- Holds a 1.4 t robot carriage on one side's flat rail. Datum: middle of the carriage, rail's outer edge, rail top.
- Eight 52 mm cam rollers, 24 mm wide, on 20 mm studs 40 mm long with nuts. Axes: on top of the rail at X ±415 and ±110, 26 mm up; under it at X ±415, 63.2 mm down; against its edge at X ±318, 26 mm out, upright, seated 5 mm below the rail top.
- The outer top pair is fixed. The others have eccentric collars, 24 mm across, 18 mm long, with 1 mm throw.
- Carriage plate: underside 75.2 mm up, 980 mm long, five M12 screws at X 0, ±220 and ±465, 20 mm out from the rail's edge.
- Wipers at X ±462, two M5 screws each, 14 and 30 mm up.
- Bolt heads on the bed pass 160 mm below the rail top.
- Crash at the track's end: 11 kN on a corner roller, 28 kN on an edge roller.
- 600 a year, in spatter and dust.

Eight roller seats in three directions call for thick bosses and thin metal between, which suits a ductile-iron sand casting cast flat. It is milled from three sides: the inner face, 2 mm clear of the rail, the top, and the outer nut seats.

Every stud passes a 24 mm wall. That holds the 18 mm collar and leaves 16 mm of stud for the nut. The worst 28 kN on an edge roller bears on the collar's 24 × 18 mm, about 65 MPa on average. The fixed pair sits in 20 mm reamed holes; the other six are 24 mm, set off by the 1 mm throw.

The upright rollers enter through windows, and their nuts lie in 42 mm wells open at the top, where a socket reaches them before the plate is on; the rear ones can also be set later, through holes in the plate. The metal between the roller blocks is set back 14 mm, and the underside is cut away in the middle. The lowest edge is 104 mm below the rail top, well above the bolt heads.

The model, in build123d:

```python
"""Carriage cheek. X runs along the rail from the carriage's middle, and Y points toward the rail.

The origin lies on the milled inner face, 2 mm outside the rail's edge, and 309.2 mm below the rail top.
"""

from dataclasses import dataclass, replace
from functools import cache
from types import SimpleNamespace as Sizes
from build123d import *

X, Y, Z = Vector(1, 0, 0), Vector(0, 1, 0), Vector(0, 0, 1)
CUT = Mode.SUBTRACT
PITCH = {3: 0.5, 4: 0.7, 5: 0.8, 6: 1, 8: 1.25, 10: 1.5, 12: 1.75, 16: 2, 20: 2.5}  # ISO 261


def at(origin=(0, 0, 0), normal=Z, across=None):
    """The plane of a face, with its normal pointing out of the metal."""
    return Plane(origin, across or (X if abs(normal.X) < 1e-9 else Y if abs(normal.Y) < 1e-9 else Z), normal)


def grid(x_pitch, y_pitch, x_count=2, y_count=2):
    return [((i - (x_count - 1) / 2) * x_pitch, (k - (y_count - 1) / 2) * y_pitch) for k in range(y_count) for i in range(x_count)]


@dataclass(frozen=True)
class Screws:
    """A pattern of screws: the plane under their heads, their places on it, and how much they grip."""
    seat: Plane
    points: list
    size: int
    length: float
    grip: float
    kind: str = "ISO4762"

    @property
    def joint(self):
        return self.seat.offset(-self.grip)

    def on(self, plane):
        return replace(self, seat=Plane(plane.location * self.seat.location))

    def places(self, *frames):
        return [frame * self.seat.location * Pos(x, y) for frame in frames for x, y in self.points]


STOCK = 3
FACING = 1.5
SEAT_Z = 272
RAIL_H = 37.2
RAIL_TOP = SEAT_Z + RAIL_H
CARRIAGE_HALF, CARRIAGE_UNDER, CARRIAGE_T, CHEEK_T, CHEEK_LOW = 490, 382.85, 38.1, 60, 205
CHEEK_TOP = CARRIAGE_UNDER + FACING
ROLLER_D = 52
ROLLER_STUD = 20
ROLLER_WALL = 24
ROLLER_X = {"top": 415, "middle": 110, "side": 318, "under": 415}
COLLAR = 24
THROW = 1
ROLLER_SEATS = {kind: [at((s * ROLLER_X[kind], y, z), axis) for s in (-1, 1)]
                for kind, y, z, axis in (("top", 0, RAIL_TOP + ROLLER_D / 2, Y), ("middle", 0, RAIL_TOP + ROLLER_D / 2, Y),
                                         ("side", 2 - ROLLER_D / 2, RAIL_TOP - 5, -Z), ("under", 0, SEAT_Z - ROLLER_D / 2, Y))}
NUT_WELL = 42  # the rear side rollers are set from above, through deck and carriage plate
WIPER = (20, 26, 38)
WIPER_SEATS = [at((side * 462, 0, RAIL_TOP)) for side in (-1, 1)]
WIPER_SCREWS = Screws(at((0, WIPER[1], 22), Y), grid(0, 16, 1, 2), 5, 35, WIPER[1])
DECK_UNDER = CARRIAGE_UNDER + CARRIAGE_T
CHEEK_SCREWS = Screws(at((0, -18, DECK_UNDER)), [(x, 0) for x in (-465, -220, 0, 220, 465)], 12, 60, DECK_UNDER - CHEEK_TOP, "ISO10642")
FEATURES = []


def note(kind, plane=Plane.XY, **sizes):
    FEATURES.append(Sizes(kind=kind, plane=plane, **sizes))


def spun(points):
    """The solid that an outline of (diameter, z) sweeps about Z."""
    corners = [(d / 2, 0, z) for k, (d, z) in enumerate(points) if (d, z) != points[k - 1]]
    return Solid.revolve(Face(Wire.make_polygon(corners)), 360, Axis.Z)


def lathe(plane, points, mode=Mode.ADD):
    add(plane.location * spun(points), mode=mode)


def slab(plane, length, width, z0, z1, corner=0, taper=0, mode=Mode.ADD, points=((0, 0),)):
    outline = Face.make_rect(length, width)
    if corner:
        outline = outline.fillet_2d(corner, outline.vertices())
    solid = Solid.extrude_taper(outline, Z * (z1 - z0), taper) if taper else Solid.extrude(outline, Z * (z1 - z0))
    add([plane.location * Pos(x, y, z0) * solid for x, y in points], mode=mode)


def bored(plane, d, depth, core=0, lead=0.5, fit=True):
    """A bore with a flat floor and a lead-in, opened from the cored diameter."""
    note("round", plane, d=d, depth=depth, core=core, lead=lead, fit=fit)
    lathe(plane, [(0, 0), (d + 2 * lead, 0), (d, -lead), (d, -depth), (0, -depth)], CUT)


def skimmed(plane, length, width, high=STOCK + 1):
    """A pad that is milled flat right across."""
    note("skim", plane.offset(high), length=length, width=width, depth=high)
    slab(plane, length, width, 0, high, mode=CUT)


def pocket(plane, length, width, depth, corner=None):
    """A pocket; without a corner radius, a slot with round ends."""
    note("pocket", plane, length=length, width=width, depth=depth, corner=corner or width / 2)
    with BuildSketch(plane) as outline:
        RectangleRounded(length, width, corner) if corner else SlotOverall(length, width)
    extrude(outline.sketch, -depth, mode=CUT)


def holes(plane, points, outline, **sizes):
    note("hole", plane, points=points, **sizes)
    add([plane.location * Pos(x, y) * spun(outline) for x, y in points], mode=CUT)


def drill_end(d, depth):
    return [(d, -depth), (0, -depth - 0.3 * d)]


def reamed(plane, points, d, depth, above=0, beyond=1):
    holes(plane, points, [(0, above), (d, above), (d, -depth), (d - 0.2 - 0.3 * (d > 13), -depth), *drill_end(d - 0.2 - 0.3 * (d > 13), depth + beyond)],
          how="ream", d=d, depth=depth, above=above, beyond=beyond)


def tapped(plane, points, size, depth, above=0, pitch=None, deep=None):
    pitch = pitch or PITCH[size]
    core, deep = round(size - pitch + 0.01, 1), deep or depth + 2 * pitch
    holes(plane, points, [(0, above), (size, above), (size, -depth), (core, -depth), *drill_end(core, deep)], how="tap", d=core, size=size, pitch=pitch, thread=depth, depth=deep, above=above)


def spotfaced(plane, points, d, high):
    holes(plane.offset(high), points, [(0, 0), (d, 0), (d, -high), (0, -high)], how="flat", d=d, depth=high, above=0)


def threaded(screws, through=0, above=0):
    """The tapped holes of a screw pattern: blind, or through a wall that thick."""
    tapped(screws.joint, screws.points, screws.size, (through or screws.length - screws.grip) + 2.2 * PITCH[screws.size], above)


@cache
def cheek_body():
    top = CHEEK_TOP + STOCK
    half = [(CARRIAGE_HALF, top), (CARRIAGE_HALF, 330), (462, CHEEK_LOW), (268, CHEEK_LOW), (240, 296), (165, 296)]
    with BuildPart() as body:
        with BuildSketch(at((0, STOCK, 0), -Y)):
            Polygon(*half[::-1], *((-x, z) for x, z in half), align=None)
            fillet(vertices().filter_by(lambda v: abs(v.X) > 200), 14)
        extrude(amount=CHEEK_T + STOCK, taper=1.2)
        fillet(body.edges().group_by(Axis.Y)[0], 7)
        outside = at((0, -CHEEK_T - 1, 0), Y)
        slab(outside, 470, 220, 0, 15, 12, 20, CUT, [(0, -330)])  # the web between the roller blocks is set back
        slab(outside, 186, 130, 0, 7, 14, 20, CUT, [(s * 364, -303) for s in (-1, 1)])  # a sunk panel in each roller block
        for x, z, wide, high in ((ROLLER_X["middle"], 324, 110, 80), (ROLLER_X["under"] - 4, 290, 70, 148)):
            slab(outside, wide, high, 0, CHEEK_T - 26, 26, 5, CUT, [(-x, -z), (x, -z)])
        slab(outside, 74, 88, 0, CHEEK_T + STOCK + 2, 12, 2, CUT, [(s * ROLLER_X["side"], -258) for s in (-1, 1)])
    return body.part


with BuildPart() as cheek:
    add(cheek_body())
    skimmed(at((0, 0, 295), Y), 2 * CARRIAGE_HALF + 4, 190)
    skimmed(at((0, -CHEEK_T / 2, CHEEK_TOP)), 2 * CARRIAGE_HALF + 4, CHEEK_T + 4)
    threaded(CHEEK_SCREWS)
    for kind, d, throw in (("top", ROLLER_STUD, 0), ("middle", COLLAR, THROW), ("under", COLLAR, THROW)):
        for seat in ROLLER_SEATS[kind]:
            reamed(seat, [(throw, 0)], d, 29)
            spotfaced(at(seat.offset(-ROLLER_WALL).origin, -Y), [(0, 0)], 44, 5)
    for seat in ROLLER_SEATS["side"]:
        pocket(at((seat.origin.X, 0, seat.origin.Z - 14), Y), 62, 28, CHEEK_T + 1, 7)
        bored(at((seat.origin.X, seat.origin.Y, CHEEK_TOP)), NUT_WELL, CHEEK_TOP - seat.origin.Z - ROLLER_WALL, fit=False)
        reamed(at(seat.origin + Z * ROLLER_WALL), [(THROW, 0)], COLLAR, ROLLER_WALL + 3)
    for seat in WIPER_SEATS:
        threaded(WIPER_SCREWS.on(seat))

result = cheek.part
```
